- Yearly need: 2,000, two for each small robot car.
- Job: grip a smooth indoor floor and pass the drive from the rim.
- Datum: wheel axis and the tread's middle plane.
- The axle runs 33 mm above the floor.
- Rim: two seats of 51 mm diameter, from 7.5 to 11.3 mm either side of the middle. Between them stands a band 15 mm wide and 53.2 mm in diameter.
- Inboard, a fixed bracket stands 14.5 mm from the middle plane. Screw heads reach to 12.1 mm from it, within 25.1 mm of the axis.
- Load: 21 N on the wheel at worst; stall torque 0.09 N m.
- It must stay on without glue and be fitted by hand.
- The mould may have two halves and one loose core.

Grip and stretch call for rubber; natural rubber, pressed in a mould, gives both. The outside diameter is 66 mm to suit the axle height, and the width is 26 mm, which leaves 1.5 mm to the bracket.

The tyre is hollow: a 2 mm wall arches over the rim's band between two solid beads. The bead bore is 49.8 mm on a 51 mm seat, a stretch of 2.4%. With rubber of about 3 MPa modulus and 22 mm² in each bead, the two press on the rim with about 20 N. At a friction of 0.5 they hold 20 x 0.5 x 25.5 = 255 N mm, against 90 N mm at stall.

The hollow needs a loose core. Its radius is 30.4 mm against the bead's 24.9 mm, so the beads stretch 22% to come off it.

The crown drops 2.8 mm to the shoulders. Twenty-five pitches of 0.6 mm blocks form the tread, and a centre rib lies on the mould's parting.

The model, in CadQuery:

```python
"""Tyre. The axis is z."""

import cadquery as cq

SIDES = (-1, 1)
WHEEL_D = 66
TYRE_W = 26
AXLE_Z = WHEEL_D / 2
TREAD_DEPTH, CROWN_DROP, SHOULDER, TREAD_BLOCKS = 0.6, 2.8, 11.8, 25
TREAD_L, CHEVRON = 5.4, 2.6  # a block's length round the tyre, and the inner blocks' slant
INNER_ROW, SHOULDER_ROW, CENTRE_RIB = (1.2, 5.4), (7, 11.5), 0.8  # across the tread, from its middle
TYRE_WALL, BEAD_GAP, TYRE_CORNER = 2, 15, 3
RIM_W = 22.6
SEAT_R = 25.5
BEAD_GRIP = 0.6


def crown_r(z):
    """The carcass's radius at z from its middle."""
    return AXLE_Z - TREAD_DEPTH - CROWN_DROP * (z / SHOULDER) ** 2


def tread_pitch():
    """One pitch of the tread: two chevron blocks and two shoulder blocks."""
    tread = cq.Workplane("YZ").workplane(offset=SEAT_R)
    for s in SIDES:
        a, b = (s * z for z in INNER_ROW)
        tread = (
            tread.polyline([(-TREAD_L / 2, a), (TREAD_L / 2, a), (TREAD_L / 2 + CHEVRON, b), (CHEVRON - TREAD_L / 2, b)])
            .close()
            .moveTo(CHEVRON + 1, s * sum(SHOULDER_ROW) / 2)
            .rect(TREAD_L, SHOULDER_ROW[1] - SHOULDER_ROW[0])
        )
    tread = tread.extrude(AXLE_Z - SEAT_R + 1)

    # the blocks follow the crown
    across = [s * z for s in SIDES for z in (0.5, (INNER_ROW[1] + SHOULDER_ROW[0]) / 2, SHOULDER)[::s]]
    outer = [(crown_r(z) + TREAD_DEPTH, z) for z in across]
    inner = [(crown_r(z) - TREAD_DEPTH, z) for z in reversed(across)]
    band = (
        cq.Workplane("XZ")
        .polyline(outer + inner)
        .close()
        .revolve(60, (0, 0), (0, 1))
        .rotate((0, 0, 0), (0, 0, 1), -30)
    )
    return tread.intersect(band)


bead, gap, seat_end = SEAT_R - BEAD_GRIP, BEAD_GAP / 2, RIM_W / 2 + 0.2
shoulder, inside = crown_r(SHOULDER), crown_r(gap) - TYRE_WALL
pitch = tread_pitch().val()

carcass = (
    cq.Workplane("XZ")
    .moveTo(shoulder, -SHOULDER)
    .threePointArc((crown_r(0), 0), (shoulder, SHOULDER))
    .threePointArc(((bead + shoulder) / 2, TYRE_W / 2), (bead, seat_end))
    .lineTo(bead, gap)
    .lineTo(inside, gap)
    .threePointArc((crown_r(0) - TYRE_WALL, 0), (inside, -gap))
    .lineTo(bead, -gap)
    .lineTo(bead, -seat_end)
    .threePointArc(((bead + shoulder) / 2, -TYRE_W / 2), (shoulder, -SHOULDER))
    .close()
    .val()
)
carcass = carcass.fillet2D(TYRE_CORNER, [v for v in carcass.Vertices() if abs(v.X - inside) < 0.01])
tyre = cq.Workplane("XZ").add(carcass).toPending().revolve(360, (0, 0), (0, 1))

# centre rib, on the mould's parting
rib = (
    cq.Workplane("XZ")
    .moveTo(crown_r(0), 0)
    .rect(2 * TREAD_DEPTH, CENTRE_RIB)
    .revolve(360, (0, 0), (0, 1))
)
blocks = (
    cq.Workplane("XY")
    .polarArray(0, 0, 360, TREAD_BLOCKS)
    .eachpoint(lambda loc: pitch.moved(loc))
)

result = tyre.union(rib).union(blocks)
```
